Each porcelain knob on a coat hook is closed and clamped by a small cap on an M4 stud, which ends 1.2 mm above the knob's flat top. The top is about 11.8 mm across and has a central well 9.5 mm wide and 6 mm deep, with 1.3 mm of washers (4.3 mm bore, 9 mm outside) on its floor; the porcelain varies by 2 per cent, and nothing hard may press on its glaze. The cap is tightened to 0.3 N m for about 375 N of clamp, shows no slot or screw end, has to look like old bronze in a damp hallway, and is needed 200,000 times a year.

The clamp has to reach the washers without touching the glaze, so a hub 5 mm long goes down the well. It is longer than the 4.7 mm left above the washers, which holds the skirt 0.3 mm off the knob. At 9 mm across it still enters a well that is 2 per cent small.

I die cast the cap in zinc, parted at the skirt's lower edge, then plate, darken and lacquer it. The hub has 1° of draft. Its hole is drilled 9.8 mm deep after casting and tapped 8.2 mm. The stud enters 5.9 mm, so it can't bottom when the knob is short. A blind dome, 8.2 mm across, hides its end and leaves 2.1 mm of zinc round the thread.

With no slot, the rim takes the torque: 0.3 N m on a 16.5 mm skirt is 36 N at the edge. Twenty-four notches, 0.6 mm deep, give fingers or a soft cup their grip.

The model, in FreeCAD:

```python
"""Cap, with the underside of its skirt at z = 0, which is 0.3 mm above the knob's flat top; the dome points to +z."""

from math import cos, radians, sin, sqrt, tan

import FreeCAD as App
import Part
from FreeCAD import Vector

THREAD_D = 4
TAP_DRILL = 3.3
SKIRT_D, SKIRT_H, SKIRT_R = 16.5, 1.8, 3
RING_D, RING_W, RING_H, LEDGE = 13, 0.9, 0.5, 0.3
DOME_D, DOME_STEP, CAP_H = 8.2, 0.6, 7.5
NOTCHES, NOTCH_DEPTH = 24, 0.6
HUB_D, HUB_L, HUB_DRAFT, HUB_EDGE = 9, 5, 1, 0.3  # the hub bears on the washers, so that the skirt clears the glaze
MOUTH_D, TAP_DEPTH, DRILL_DEPTH = 4.6, 8.2, 9.8  # blind ISO metric M4 hole; the stud enters 5.9


def outward_arc(start, end, radius):
    """An arc in the XZ plane that rises from start to end and bulges away from the axis."""
    chord = end - start
    sag = radius - sqrt(radius**2 - (chord.Length / 2) ** 2)
    outward = Vector(chord.z, 0, -chord.x).normalize()
    return Part.Arc(start, (start + end) * 0.5 + outward * sag, end).toShape()


def triangle(x, z, radius):
    """A triangle round (x, 0, z), with one corner towards the axis."""
    corners = [
        Vector(x + radius * cos(radians(a)), radius * sin(radians(a)), z)
        for a in (180, 300, 60)
    ]
    return Part.makePolygon(corners + corners[:1])


def cap_form():
    """The cap's outer form, without its hole."""
    skirt, ring, dome = SKIRT_D / 2, RING_D / 2, DOME_D / 2
    deck = SKIRT_H + RING_H / 2
    hub_end = HUB_D / 2 - HUB_L * tan(radians(HUB_DRAFT))

    top = Vector(0, 0, CAP_H)
    skirt_edge = Vector(skirt, 0, 0)
    skirt_top = Vector(ring + LEDGE, 0, SKIRT_H)
    ring_outside = Vector(ring, 0, SKIRT_H)
    ring_crest = Vector(ring - RING_W / 2, 0, SKIRT_H + RING_H)
    ring_inside = Vector(ring - RING_W, 0, deck)
    step_foot = Vector(dome + DOME_STEP, 0, deck)
    step_top = Vector(dome, 0, deck + DOME_STEP)
    dome_foot = Vector(dome, 0, CAP_H - dome)

    profile = Part.Wire(
        [
            Part.makePolygon(
                [
                    top,
                    Vector(0, 0, -HUB_L),
                    Vector(hub_end, 0, -HUB_L),
                    Vector(HUB_D / 2, 0, 0),
                    skirt_edge,
                ]
            ),
            outward_arc(skirt_edge, skirt_top, SKIRT_R),
            Part.makeLine(skirt_top, ring_outside),
            Part.Arc(ring_outside, ring_crest, ring_inside).toShape(),
            Part.makeLine(ring_inside, step_foot),
            outward_arc(step_foot, step_top, 1.5 * DOME_STEP),
            Part.makeLine(step_top, dome_foot),
            outward_arc(dome_foot, top, dome),
        ]
    )
    form = Part.Face(profile).revolve(Vector(0, 0, 0), Vector(0, 0, 1), 360)

    # both ends of the hub
    hub_edges = [
        e
        for e in form.Edges
        if e.BoundBox.ZMax < 0.1 and e.BoundBox.XMax < skirt - 1 and e.isClosed()
    ]
    form = form.makeFillet(HUB_EDGE, hub_edges)

    # V notches round the rim
    x = skirt - NOTCH_DEPTH + 1
    notch = Part.makeLoft(
        [triangle(x, 0, 1), triangle(x, SKIRT_H, 1 + 2 * SKIRT_H * tan(radians(2)))], True
    )
    notches = [
        notch.rotated(Vector(0, 0, 0), Vector(0, 0, 1), (i + 0.5) * 360 / NOTCHES)
        for i in range(NOTCHES)
    ]
    return form.cut(notches)


form = cap_form()
point = TAP_DRILL / 2 / tan(radians(59))  # of a 118 degree drill
hole_profile = Part.makePolygon(
    [
        Vector(r, 0, depth - HUB_L)
        for r, depth in [
            (0, 0),
            (MOUTH_D / 2, 0),
            (THREAD_D / 2, (MOUTH_D - THREAD_D) / 2),
            (THREAD_D / 2, TAP_DEPTH),
            (TAP_DRILL / 2, TAP_DEPTH),
            (TAP_DRILL / 2, DRILL_DEPTH),
            (0, DRILL_DEPTH + point),
            (0, 0),
        ]
    ]
)
hole = Part.Face(hole_profile).revolve(Vector(0, 0, 0), Vector(0, 0, 1), 360)

result = form.cut(hole)
Part.show(result)
```
